- A rear wing that makes a classroom robot look like a racing machine. It has no other function.
- Stands on two round posts, 5.5 mm across and tapped M3, 42 mm apart across the robot. Datum: the point midway between them, on their tops.
- Room: 80 mm to either side of the datum and 50 mm behind it.
- Pupils will lean on it: 10 N downward, 46 mm out from the middle, in line with the posts.
- The robot's lid and other trim are translucent; it should go with them.
- Indoor use; 1,500 a year.

Frosted acrylic, 3 mm, is laser-cut flat and then bent hot over a form along one line. A single bend is enough to read as a wing.

The piece is 104 mm wide. It is flat for 13 mm, from 7 mm ahead of the posts to 6 mm behind them, so both screws clamp on flat material. Behind that it sweeps up through 25° at 24 mm inside radius, eight times the thickness, and ends in a straight lip of 8 mm. Its edge lies 25 mm behind the posts.

The load acts 25 mm outside a post: 250 N mm. Counting only the flat strip less its 3.4 mm hole, the section modulus is 9.6 × 3² / 6 = 14.4 mm³ and the stress 17 MPa. The swept part adds stiffness that I don't count. The front corners are rounded at 6 mm and the rear ones at 1.5 mm.

The model, in CadQuery:

```python
"""Spoiler. Flat on its posts; the trailing edge is swept up."""

import math

import cadquery as cq

m3_hole = 3.4
acrylic = 3
spoiler_w, spoiler_front, spoiler_flat, spoiler_corner_r = 104, 7, 13, 6
spoiler_bend_r, spoiler_angle, spoiler_lip, spoiler_tip_r = 24, 25, 8, 1.5
post_x = 21

bend_y = spoiler_flat - spoiler_front
outer_r = spoiler_bend_r + acrylic
angle = math.radians(spoiler_angle)

spoiler = (
    cq.Workplane("YZ")
    .moveTo(-spoiler_front, 0)
    .lineTo(bend_y, 0)
    .tangentArcPoint(
        (bend_y + outer_r * math.sin(angle), outer_r * (1 - math.cos(angle))),
        relative=False,
    )
    .polarLine(spoiler_lip, spoiler_angle)
    .polarLine(acrylic, spoiler_angle + 90)
    .polarLine(spoiler_lip, spoiler_angle + 180)
    .tangentArcPoint((bend_y, acrylic), relative=False)
    .lineTo(-spoiler_front, acrylic)
    .close()
    .extrude(spoiler_w / 2, both=True)
)
spoiler = spoiler.edges("|Z").fillet(spoiler_corner_r)
spoiler = spoiler.faces(">Y").edges("not |X").fillet(spoiler_tip_r)

holes = (
    cq.Workplane("XY")
    .pushPoints([(-post_x, 0), (post_x, 0)])
    .circle(m3_hole / 2)
    .extrude(acrylic)
)

result = spoiler.cut(holes)
```
